- Lower half of a slide-in battery case for a toy quadcopter; its rear end forms the underside of the tail.
- Datum: centre line, the seam with the case's upper half, and the body's rear face.
- Body opening: 22.9 mm wide, from 3.15 mm above the seam down to 7.2 mm below it. Side notches widen it to 25.1 mm, down to 1.55 mm below the seam but only 0.35 mm above it.
- The case reaches 47 mm into the body. An inverted case must stop before its plug touches.
- Cell: a soft pouch, 20 × 38 × 8 mm, centred 23.3 mm ahead of the rear face and 2.1 mm below the seam.
- Plug at the front: 8 mm wide and 4.2 mm high, top at the seam, standing 1 mm proud. It has a groove down each side, 0.95 mm wide and 0.8 mm deep.
- The upper half has four 1.5 mm pins: 10.4 mm to each side, 3 mm behind the rear face, and 8.8 mm to each side, 44.7 mm ahead of it. They stand on posts that end 5.2 mm below the seam. Its roof over the cell is 2.15 mm above the seam.
- The upper half's thumb latch needs a stop 7.3 mm above the seam, 2.7 mm behind the rear face.
- 100,000 a year.

A pouch cell must not be squeezed or pierced, so the tray gives it a smooth box of its own. The room is 20.7 mm wide for the 20 mm cell. A low wall separates it from the plug, and a bulkhead behind it shuts it off from the latch.

I use PP with walls of 0.75 to 0.85 mm, and 1 mm across the tail's front: light, tough, and slippery in the body's opening. Outside, the tray is 22.4 mm wide, which leaves 0.25 mm a side, with chamfered front edges to lead it in.

A key 1.1 mm wide and 1.2 mm high runs along each side, from 11.5 mm ahead of the rear face. Upside down it misses its notch, and the case stops about 11.5 mm short.

The front wall's notch enters the plug's grooves and holds it. The upper half's pins pass through four bosses into wells underneath, where their ends can be formed over out of the way. A thin rib rises to 7.3 mm as the latch's stop. All of it comes from one injection mould.

CAD program (build123d, mm):

```python
"""Pack tray: the lower half of the battery case. The lid is its upper half.

The nose points to -y. The seam lies at z = 0, and the body's rear face at y = 29.
The tail's underside is cut from the quadcopter's V-shaped skin, which is drawn whole, with its rear arms and rotor pods.
"""

import functools
import math
from build123d import *

WALL = 0.75  # of the case, in PP
STIFF_WALL = 1  # of the wall across the tail's front
DRAFT = 0.7
SHUT_OFF = 3  # lean of a window's edges, where the mould's halves shut on each other
PLAY = 0.1
ROTOR = 68  # in x and in y
ARM_ANGLE = 57
POD_R = 12
POD_FLANK = 32  # degrees at which a pod narrows to its neck
NECK_X, NECK_HALF, NECK_R = -17, 6.2, 12
ARM_TAPER = 0.05  # a side
ARM_LENGTH = 85
NOSE_R = 17.8
NOTCH_R = 4.8
TAIL_Y, TAIL_HALF, TAIL_R = 37.3, 12.6, 6
V_ANGLE = 60  # of the tail's sides
UP, DOWN = 1, -1
POD_H = {UP: 5.8, DOWN: 7}
NECK_H = {UP: 4.9, DOWN: 5}
ROOT_H = {UP: 6.3, DOWN: 6}
BODY_H = {UP: 11.9, DOWN: 9}
FULLNESS = {UP: 0.6, DOWN: 0.68}  # 0.55 gives an elliptic shoulder
CROWN_Y, CROWN_R, BELLY_R = -6, 86, 30
ARM_SHOULDER, BODY_SHOULDER, NOSE_SHOULDER = 4.8, 6.4, 8.5
STAKE_D = 2.8
NECK_SCREW_X = -21
ROOT_SCREW_X = -67.5
PIN_D = 1.5
SHELL_END = 29
CELL = (20, 38, 8)
CELL_Y = 5.7
PACK_HALF, PACK_FRONT, PACK_TOP, PACK_BOTTOM = 11.2, -18, 2.9, -7.1
STOP, STOP_Y, STOP_Z = (3.5, 1.2), 31.7, 7.3  # a rib under the latch ends its travel
PACK_PINS, PACK_SIDE, PACK_LEAD_IN = [(10.4, 32), (8.8, -15.7)], 0.85, 0.4
PACK_BOSS_TOP, PACK_SEAT = -5.2, -6.4  # the lid's pins pass through the tray, and are staked in wells under it
KEY_W = 1.1
KEY_H = 1.2
KEY_Y = 17.5
PLUG = (8, 4.6, 4.2)
CORNERS = {"front left": (1, -1), "front right": (-1, -1), "rear right": (-1, 1), "rear left": (1, 1)}
ARMS = [Location((sx * ROTOR, sy * ROTOR, 0), (0, 0, sy * (90 - sx * (90 - ARM_ANGLE)))) for sx, sy in CORNERS.values()]
HIGH = 20  # clear of the whole skin


def tan(degrees):
    return math.tan(math.radians(degrees))


def polar(radius, degrees):
    return Vector(radius * math.cos(math.radians(degrees)), radius * math.sin(math.radians(degrees)))


def ease(t):
    t = min(max(t, 0), 1)
    return t * t * (3 - 2 * t)


def both(*points):
    """The points and their mirror images across the centre line."""
    return [(s * x, y) for x, y in points for s in (1, -1)]


def on_arm(x, y=0, z=0, arm=ARMS[3]):
    return (arm * Pos(x, y, z)).position


def meet(p, d, q, e):
    """Where the line through p along d meets the line through q along e."""
    return p + d * ((q - p).cross(e).Z / d.cross(e).Z)


def rounded_path(*corners):
    """Straight runs through (point, radius), with an arc at each inner corner."""
    edges, last = [], corners[0][0]
    for (a, _), (b, radius), (c, _) in zip(corners, corners[1:], corners[2:]):
        come, go = (b - a).normalized(), (c - b).normalized()
        cut = radius * tan(come.get_angle(go) / 2)
        if (b - come * cut - last).length > 1e-4:
            edges.append(Edge.make_line(last, b - come * cut))
        last = b + go * cut
        if radius:
            edges.append(Edge.make_tangent_arc(b - come * cut, come, last))
    if (corners[-1][0] - last).length > 1e-4:
        edges.append(Edge.make_line(last, corners[-1][0]))
    return Wire(edges)


def oblong(length, width, x=0, y=0):
    return Face.make_rect(length, width, Plane((x, y, 0)))


def drafted(face, base, tip, draft=DRAFT):
    """A prism that has the face's outline at height base and narrows toward height tip."""
    prism = Solid.extrude_taper(face, Vector(0, 0, abs(tip - base)), draft)
    return Pos(0, 0, base) * (prism if tip > base else prism.mirror(Plane.XY))


def rib(length, width, tip, root, x=0, y=0, draft=DRAFT):
    """A rib or window of this size at height tip, wider toward its root."""
    more = 2 * abs(root - tip) * tan(draft)
    return drafted(oblong(length + more, width + more, x, y), root, tip, draft)


def post(d, tip, root, x=0, y=0, draft=DRAFT):
    """A round post or core pin of diameter d at height tip, thicker toward its root."""
    plane = Plane((x, y, tip), z_dir=(0, 0, root - tip))
    if not draft:
        return Solid.make_cylinder(d / 2, abs(root - tip), plane)
    return Solid.make_cone(d / 2, d / 2 + abs(root - tip) * tan(draft), abs(root - tip), plane)


def behind(y, lean):
    """All that lies to the rear of a drafted face at y. lean 1: its top leans forward."""
    return Pos(0, y) * Rot(lean * DRAFT, 0, 0) * Solid.make_box(2 * 22, HIGH, 2 * HIGH, Plane((-22, 0, -HIGH)))


def arm_half(x):
    return NECK_HALF + ARM_TAPER * (NECK_X - x)


def arm_edge(side, inset=0):
    """A point on one straight edge of the rear left arm, and its direction toward the body."""
    a, b = (on_arm(x, side * (arm_half(x) - inset)) for x in (NECK_X, -ARM_LENGTH))
    return a, (b - a).normalized()


def pod_edge(side):
    """The corners of that edge from the pod's widest place to the neck."""
    corner = on_arm(-POD_R * tan(POD_FLANK / 2), side * POD_R)
    neck = meet(corner, polar(1, ARM_ANGLE + side * POD_FLANK), *arm_edge(side))
    return (on_arm(0, side * POD_R), 0), (corner, POD_R), (neck, NECK_R)


def nose_tip(inset=0):
    """Where the V's rounded point lies, and the corner that its radius is drawn in."""
    edge, way = arm_edge(-1, inset)
    apex = meet(edge, way, Vector(0, 0), Vector(0, 1))
    tip = apex + Vector(0, (NOSE_R - inset) * (1 / -way.X - 1))
    return tip, meet(edge, way, tip, Vector(1, 0))


def height(p, side, front_arm=False):
    """How far the crown of the skin stands from the seam over the point p."""
    x = (Vector(abs(p.X), abs(p.Y)) - Vector(ROTOR, ROTOR)).dot(polar(1, ARM_ANGLE))
    neck = NECK_H[side]
    z = neck + (POD_H[side] - neck) * ease((x - NECK_X + 5) / 13)
    if front_arm:
        return z + (ROOT_H[side] - neck) * max(0, (x - NECK_SCREW_X) / (ROOT_SCREW_X - NECK_SCREW_X)) ** 1.3
    r = math.hypot(p.X, p.Y - CROWN_Y)
    swell = math.cos(min(r / CROWN_R, 1) * math.pi / 2) ** 2 if side == UP else 1 - ease((r - BELLY_R) / (CROWN_R - BELLY_R))
    return z + (BODY_H[side] - neck) * swell


def arch(ends, side, wall, sink=0, front_arm=False):
    """A section from rim to rim: a shoulder at each of the ends (point, inward normal, width) and the crown between them."""
    full, shoulders = FULLNESS[side], []
    crown = lambda p: height(p, side, front_arm) - wall - sink
    lifted = lambda p, z: Vector(p.X, p.Y, side * z)
    for rim, inward, width in ends:
        foot, top, low = rim + inward * wall, rim + inward * width, -0.6 - wall / 2 - sink
        handle, slope = (width - wall) * full, (crown(top) - crown(top - inward * 0.01)) / 0.01
        shoulders.append([
            lifted(foot, low),
            lifted(foot + inward * crown(top) * tan(2 * DRAFT), low + full * (crown(top) - low)),
            lifted(top - inward * handle, crown(top) - slope * handle),
            lifted(top, crown(top)),
        ])
    a, b = shoulders
    across = [a[3] + (b[3] - a[3]) * (k / 4) for k in range(5)]
    top = Edge.make_spline([lifted(p, crown(p)) for p in across], parameters=list(range(5)))
    return Wire([Edge.make_bezier(*a), top, Edge.make_bezier(*b[::-1]), Edge.make_line(b[0], a[0])]), a


def pod_end(shoulder, sx, sy):
    """The outer half of a pod: its shoulder turned about the rotor's axis."""
    centre = Vector(sx * ROTOR, sy * ROTOR)
    top, low = (centre + Vector(0, 0, p.Z) for p in (shoulder[3], shoulder[0]))
    outline = Wire([Edge.make_bezier(*shoulder), *Wire.make_polygon([shoulder[3], top, low, shoulder[0]], close=False).edges()])
    return Solid.revolve(Face(outline), 180, Axis(centre, (0, 0, sx * sy)))


def rim_end(rim, run, turn, width, sx=1, sy=1):
    """The end of a section, so far along a rim, mirrored into a corner of the airframe."""
    t = min(run / rim.length, 1)
    p, way = rim.position_at(t), rim.tangent_at(t)
    return Vector(sx * p.X, sy * p.Y), Vector(sx * turn * way.Y, -sy * turn * way.X), width


@functools.cache
def vee(side, wall=0, sink=0):
    """One loft from the rear left pod through the body to the rear right pod. sink lowers its crown, and stays 0 here."""
    tip, corner = nose_tip()
    front = rounded_path(*pod_edge(-1), (corner, NOSE_R), (tip, 0))
    tail = Vector(TAIL_HALF, TAIL_Y)
    notch = meet(*arm_edge(1), tail, polar(1, -V_ANGLE))
    back = rounded_path(*pod_edge(1), (notch, NOTCH_R), (tail, TAIL_R), (Vector(0, TAIL_Y), 0))
    steps, arches = 38, []
    for k in range(2 * steps + 1):
        sx, run = (1, k * back.length / steps) if k <= steps else (-1, (2 * steps - k) * back.length / steps)
        t = max(0, (run - 40) / (back.length - 40))
        front_run = run + (front.length - back.length) * t * t * (2.6 - 1.6 * t)
        front_width = ARM_SHOULDER + (BODY_SHOULDER - ARM_SHOULDER) * ease((front_run - 25) / 60) + (NOSE_SHOULDER - BODY_SHOULDER) * ease((front_run - 100) / 30)
        back_width = ARM_SHOULDER + (BODY_SHOULDER - ARM_SHOULDER) * (ease((run - 25) / 35) - ease((run - 65) / 15))
        ends = rim_end(front, front_run, 1, front_width, sx), rim_end(back, run, -1, back_width, sx)
        arches.append(arch(ends, side, wall, sink * ease((run - 38) / 13)))
    return Solid.make_loft([a[0] for a in arches]).fuse(pod_end(arches[0][1], 1, 1), pod_end(arches[-1][1], -1, 1))


def to_seam(solid, side):
    return solid.split(Plane.XY, Keep.TOP if side == UP else Keep.BOTTOM)


def pack_box(side, wall=0):
    deep = (PACK_TOP if side == UP else -PACK_BOTTOM) - wall
    front, back = PACK_FRONT + wall, SHELL_END + WALL / 2 + 2 * wall
    box = drafted(oblong(2 * (PACK_HALF - (PACK_SIDE if wall else 0)), back - front, 0, (front + back) / 2), 0, side * deep)
    nose = [e for e in box.faces().sort_by(Axis.Y)[0].edges() if abs(e.center().Z) > PLAY]
    return box if wall else box.chamfer(PACK_LEAD_IN, None, nose)


def pack_tail(side, wall=0):
    return to_seam(vee(side, wall).intersect(behind(SHELL_END + (STIFF_WALL if wall else 0), -side)).solid(), side)


def bulkhead(half):
    """The wall behind the cell. It rises under the lid's roof, and shuts the cell off from the latch's window."""
    return rib(2 * half, WALL, PACK_TOP - WALL - PLAY, PACK_BOTTOM + WALL / 2, 0, CELL_Y + CELL[1] / 2 + 2 * PLAY + WALL / 2)


@functools.cache
def tray_outside():
    keyed = SHELL_END + WALL / 2 - KEY_Y
    with BuildPart() as part:
        add([pack_tail(DOWN), pack_box(DOWN), rib(*STOP, STOP_Z, 0, 0, STOP_Y), bulkhead(PACK_HALF - PACK_SIDE - 2 * PLAY)])
        add(drafted(oblong(2 * (PACK_HALF + KEY_W), keyed, 0, KEY_Y + keyed / 2), 0, -KEY_H))
        add([post(STAKE_D + 2 * PLAY, PACK_SEAT, -12, *p) for p in both(*PACK_PINS)], mode=Mode.SUBTRACT)
    return part.part


def plug_notch():
    """The notch in the tray's front wall, whose sides enter the plug's grooves."""
    return rib(PLUG[0] - 1.6 + PLAY, 2 * WALL, -PLUG[2], 0, 0, PACK_FRONT + WALL / 2, SHUT_OFF)


@functools.cache
def tray_hollow():
    with BuildPart() as room:
        add([pack_tail(DOWN, WALL), pack_box(DOWN, WALL)])
        stops = [bulkhead(PACK_HALF)]
        stops += [rib(PLUG[0], WALL, 0, -9, 0, CELL_Y - CELL[1] / 2 - 2 * PLAY - WALL / 2)]  # a wall between the cell and the plug
        stops += [rib(*STOP, STOP_Z, -12, 0, STOP_Y)]
        add(stops + [post(STAKE_D + 2 * (PLAY + WALL), PACK_BOSS_TOP, -12, *p) for p in both(*PACK_PINS)], mode=Mode.SUBTRACT)
        add([post(PIN_D + PLAY, PACK_SEAT - 0.5, PACK_BOSS_TOP + 0.5, *p) for p in both(*PACK_PINS)])
        add(plug_notch())
    return room.part


with BuildPart() as part:
    add(tray_outside())
    add(tray_hollow(), mode=Mode.SUBTRACT)

result = part.part
```
